A parts washer's lid keeps the tub covered, and falls shut to smother a fire. Design its panel, 20,000 a year. Datum: middle of the hinge axis at the rear.

- Tub rim: 766 mm wide, front edge 540 mm forward, top 3.2 mm below the axis, corner radius 79 mm, lip 10 mm deep. The lid lies on its front and covers its front and sides.
- Hinge leaf: 623 mm long, joined under the lid from 7 to 26 mm forward, 3.2 mm above the axis. Its knuckles have a 3.2 mm radius.
- A stiffener, 706 x 98 x 15 mm, takes the stay's force. It goes under the lid 275 mm forward, above the rim.
- A 162 x 96 mm label goes underneath, 453 mm forward.
- Lifting at the front edge: at most 30 N, with 0.8 kg of fittings.
- A 40 N pull there must not bend it.

The lid has to be light to lift yet stiff over 782 mm. I draw it as a shallow pan from 0.8 mm DC01. It weighs about 2.9 kg, or 3.7 kg with its fittings. The centre of mass is about halfway, so lifting takes 36 x 275 / 548 = 18 N.

The middle is raised 20 mm above a flat border. The step stiffens the sheet, and the 15 mm stiffener fits inside it with 5 mm left above the border. The stiffener spreads the 40 N pull, which is to be tested. The border lies on the rim in front and takes the hinge leaf at the rear.

An 11 mm skirt hangs outside the rim with 7 mm of room. Its 85 mm corners keep that gap nearly even around the rim's 79 mm corners. At the rear I trim off the outer 6 mm, because the skirt would run through the hinge knuckles.

Powder coating follows spot welding.

CAD program (build123d, mm):

```python
"""Lid. The origin is the middle of its plan, on the border's underside: 275 forward of the hinge axis and 3.2 above it. +Y points to the rear."""

from build123d import *

LID_L, LID_W, LID_R, LID_T, LID_RISE, LID_SKIRT = 782, 546, 85, 0.8, 20, 11
LID_WALL = [(-55, LID_RISE + LID_T / 2), (-30, LID_RISE + LID_T / 2, 8), (-24, LID_T / 2, 4),
            (-LID_T / 2, LID_T / 2, 3), (-LID_T / 2, -LID_SKIRT)]
LID_TRIM = 6  # the skirt is cut away along the hinge


def bent(middle, t):
    """The section of a sheet whose middle line runs through (x, y, inside radius)."""
    with BuildSketch() as section:
        with BuildLine():
            FilletPolyline([p[:2] for p in middle], radius=[p[2] + t / 2 for p in middle[1:-1]])
        trace(line_width=t)
    return section.sketch


def drawn(length, width, radius, wall, t):
    """A drawn pan. The wall's middle line is given as (outward from the plan, height, inside radius)."""
    inset, level = wall[0]
    with BuildSketch() as plan:
        RectangleRounded(length, width, radius)
    with BuildPart() as pan:
        with BuildSketch(Plane.XZ.shift_origin((length / 2, 0, 0))):
            add(bent(wall, t))
        sweep(path=plan.wire())
        with BuildSketch(Plane.XY.offset(level)):
            RectangleRounded(length + 2 * inset, width + 2 * inset, radius + inset)
        extrude(amount=t / 2, both=True)
    return pan.part


corner = LID_W / 2 - LID_R
with BuildPart() as lid:
    add(drawn(LID_L, LID_W, LID_R, LID_WALL, LID_T))
    with BuildSketch():
        with Locations((0, LID_W / 2)):
            Rectangle(LID_L + 2, 2 * LID_R)
        RectangleRounded(LID_L - 2 * LID_TRIM, LID_W - 2 * LID_TRIM, LID_R - LID_TRIM, mode=Mode.SUBTRACT)
    extrude(amount=LID_RISE, both=True, mode=Mode.SUBTRACT)
    with BuildSketch(Plane.YZ):
        Polygon((corner, -4), (corner - 20, -LID_SKIRT - 1), (corner, -LID_SKIRT - 1), align=None)
    extrude(amount=LID_L, both=True, mode=Mode.SUBTRACT)

result = lid.part
```
